A drone's 12 kg battery slides down into its frame and must lock by itself, then come free under a thumb. Design the moving latch. Datum: the axis of its pin, x toward the tail, y up, in mm.

- The pin is 4 mm, between ears 24.4 apart.
- The bracket's floor lies at y = -5 and runs from x = -9 to 21.
- The battery lid carries a ledge 32 wide, from x = -2.5 to 2.5, with its top at y = 11.6 when home. It arrives from above.
- A coil spring, 8 mm outside with 0.7 mm wire, stands on the floor at x = 15. It is 20 long free and should be about 15 when latched.
- The latch holds 250 N of upward pull without creeping open.
- A cover leaves a slot 32 wide that ends at x = 33.
- It is worked many times a day, with wet gloves and in chemical spray.
- Yearly need: 30,000.

Pull on the pack must not open the latch, so the hook stands straight over the pin. The pull then passes through the pivot with hardly any turning moment.

The hook's underside is at y = 12, 0.4 mm above the ledge, and it overlaps the ledge by 4.5 mm. Above it a sloping face lets the arriving ledge push the latch aside. A thumb pad at the top turns it back by hand.

At 25 degrees the hook's tip has moved to x = 3.3, clear of the ledge's edge at 2.5. There a heel meets the bracket's floor. A toe stops it in the latched position, so neither end of travel relies on the spring. A small stud locates the spring under its arm.

The 4.2 mm stem is 24 mm wide. With 250 N acting about 5.5 mm off its middle, it sees some 22 MPa, which suits glass-filled nylon. One side profile, drafted both ways from the middle, is moulded without slides.

The model, in build123d:

```python
"""Battery latch. Turns about z; x points behind and y up. The hook stands straight over the pin, so that the pack's pull doesn't open it.

The pack's ledge pushes the ramp aside on its way down; a thumb on the pad frees it. Toe and heel stop on the bracket's floor."""

import math
from build123d import *

SMALL_PIN_D = 4
LATCH_W = 24
LATCH_HUB = 5
LATCH_HOOK = 12
LATCH_OPEN = 25
SPRING_FITTED = 15
SPRING_Y = 15
XY = Location()


def sin(angle):
    return math.sin(math.radians(angle))


def cos(angle):
    return math.cos(math.radians(angle))


def tan(angle):
    return math.tan(math.radians(angle))


def oblong(x0, x1, y0, y1, r=0):
    return [(x0, y0, r), (x1, y0, r), (x1, y1, r), (x0, y1, r)]


def corner(before, point, after, r):
    """Start, middle and end of the arc that rounds a corner."""
    if not r:
        return [point]
    a, b = (before - point).normalized(), (after - point).normalized()
    half = a.get_angle(b) / 2
    return [point + a * (r / tan(half)), point + (a + b).normalized() * (r / sin(half) - r), point + b * (r / tan(half))]


def trace(points, z=0, closed=True):
    """Lines through (x, y) or (x, y, corner radius)."""
    v = [Vector(p[0], p[1], z) for p in points]
    turns = [corner(v[k - 1], v[k], v[(k + 1) % len(v)], (*p, 0)[2]) for k, p in enumerate(points)]
    edges = []
    for turn, following in zip(turns, turns[1:] + turns[:closed]):
        if len(turn) == 3:
            edges.append(Edge.make_three_point_arc(*turn))
        if (following[0] - turn[-1]).length > 1e-6:
            edges.append(Edge.make_line(turn[-1], following[0]))
    return Wire(edges)


def sketch(points, z=0, on=XY):
    return on * Face(trace(points, z))


def inset(points, by):
    """An outline moved inward."""
    v = [Vector(p[0], p[1]) for p in points]
    sense = math.copysign(1, sum(v[k - 1].cross(v[k]).Z for k in range(len(v))))
    moved = []
    for k, p in enumerate(points):
        a, b = (v[k] - v[k - 1]).normalized(), (v[(k + 1) % len(v)] - v[k]).normalized()
        q = v[k] + Vector(0, 0, sense).cross(a + b) * (by / (1 + a.dot(b)))
        r = (*p, 0)[2]
        moved.append((q.X, q.Y, r and max(r - by * sense * math.copysign(1, a.cross(b).Z), 0.3)))
    return moved


def prism(points, z0, z1, draft=0):
    """An outline drawn from z0 to z1, narrowing by its draft."""
    if not draft:
        return Solid.extrude(sketch(points, z0), (0, 0, z1 - z0))
    return Solid.make_loft([trace(points, z0), trace(inset(points, abs(z1 - z0) * tan(draft)), z1)], ruled=True)


def rod(d, z0, z1, draft=0):
    """A circle drawn from z0 to z1, narrowing by its draft."""
    base, length = Plane((0, 0, z0), x_dir=(1, 0, 0), z_dir=(0, 0, z1 - z0)), abs(z1 - z0)
    return Solid.make_cone(d / 2, d / 2 - length * tan(draft), length, base) if draft else Solid.make_cylinder(d / 2, length, base)


def join(solid, on=XY, mode=Mode.ADD):
    """Adds a solid to the piece being built, at one place or a pattern of places."""
    add([place * solid for place in (on if isinstance(on, list) else [on])], mode=mode)


def cut(solid, on=XY):
    join(solid, on, Mode.SUBTRACT)


def pad(points, z0, z1, draft=0, on=XY):
    join(prism(points, z0, z1, draft), on)


def bore(d, z0, z1, draft=0, on=XY):
    cut(rod(d, z0, z1, draft), on)


hub, hook, seat = LATCH_HUB, LATCH_HOOK, SPRING_FITTED - LATCH_HUB
heel = (9 * sin(LATCH_OPEN) - hub) / cos(LATCH_OPEN)
with BuildPart() as latch:
    pad([(-8, -hub), (-5, -hub), (-3, -4.4), (2, -4.4, 2), (9, heel), (7.6, 3, 2), (7.6, seat, 1), (20, seat, 1), (20, seat + 3, 1), (6.5, seat + 3, 1), (4.6, 17, 1.5),
         (8.6, 26.5, 2), (20, 26.5, 1), (20, 30, 1), (5.6, 30, 3), (-2, hook + 1.5), (-2, hook), (3.4, hook), (3.4, 4.6, 1), (-4.5, 4.6, 3.5), (-4.5, -2, 1), (-8, -2, 1)],
        0, LATCH_W / 2, 0.5)
    pad(oblong(SPRING_Y - 2, SPRING_Y + 2, seat - 2.5, seat + 1, 1), 0, 2, 1)
    bore(SMALL_PIN_D + 0.2, 0, LATCH_W, -0.5)
    mirror(about=Plane.XY)

result = latch.part
```
